Each side wall of a robot's electronics bay has a service opening that needs a removable cover. Cooling air for the bay enters here. On one side the cover also keeps a battery drawer from sliding out; the same cover must fit both sides.

Positions are from the opening's centre, in mm:
- Opening: 196 wide, 112 high, corners of radius 10, in a flat 2.5 mm steel wall.
- M5 threads in the wall at ±108 across, ±35 up.
- M5 threads in the drawer's ears at ±85 across, 35 down, flush with the wall's outer face. The two ears reach from 48 to 94 across on either side, and from 26 to 51 down.
- Free wall: 100 above the centre and 85 below.
- The drawer, 9 kg loaded, pushes outward with up to 30 N in turns.
- It is taken off by one person, indoors.

The yearly need is 600.

A flat plate is enough, since wall and drawer ears lie in one plane. It is laser cut from 2 mm 5052 and powder coated. At about 130 g it is easily held in one hand while its screws go in.

The outline, 236 x 130 mm, laps the wall by 20 mm at the sides, where the screws are, and by 9 mm above and below. Four 5.5 mm holes match the wall's threads. Two more at ±85 mm take the drawer's ears, so 30 N is shared by two M5 screws close to the wall's own. On the side without a drawer they stay empty.

Nine upright slots of 90 x 8 mm let air in through about 64 cm². On the drawer's side its ears shut the lower 19 mm of the two outermost slots at either end, which leaves about 58 cm². Their 18 mm pitch leaves bars 10 mm wide, and the outermost slots stop 6 mm short of the drawer's screw holes.

CAD program (CadQuery, mm):

```python
"""Side hatch. Lets cooling air in. The right one holds the pack's drawer shut, behind the left one lies the motor controller."""

import cadquery as cq

hatch_t = 2
side_hatch_z = 245
side_hatch = (236, 130)
side_hatch_screws = (216, 70)
drawer_z = 194
drawer_ear_y = 85
CLEAR = {3: 3.4, 4: 4.5, 5: 5.5, 6: 6.6, 8: 9}

drawer_ear_holes = [(y, side_hatch_z - side_hatch_screws[1] / 2 - drawer_z) for y in (-drawer_ear_y, drawer_ear_y)]

cover = (
    cq.Workplane("XY")
    .box(*side_hatch, hatch_t, centered=(True, True, False))
    .edges("|Z")
    .fillet(6)
    .faces(">Z")
    .workplane(origin=(0, 0, 0))
    .rarray(*side_hatch_screws, 2, 2)
    .hole(CLEAR[5])
    .pushPoints([(u, drawer_z + z - side_hatch_z) for u, z in drawer_ear_holes])
    .hole(CLEAR[5])
    .pushPoints([(18 * k, 0) for k in range(-4, 5)])
    .slot2D(90, 8, 90)
    .cutThruAll()
)

result = cover
```
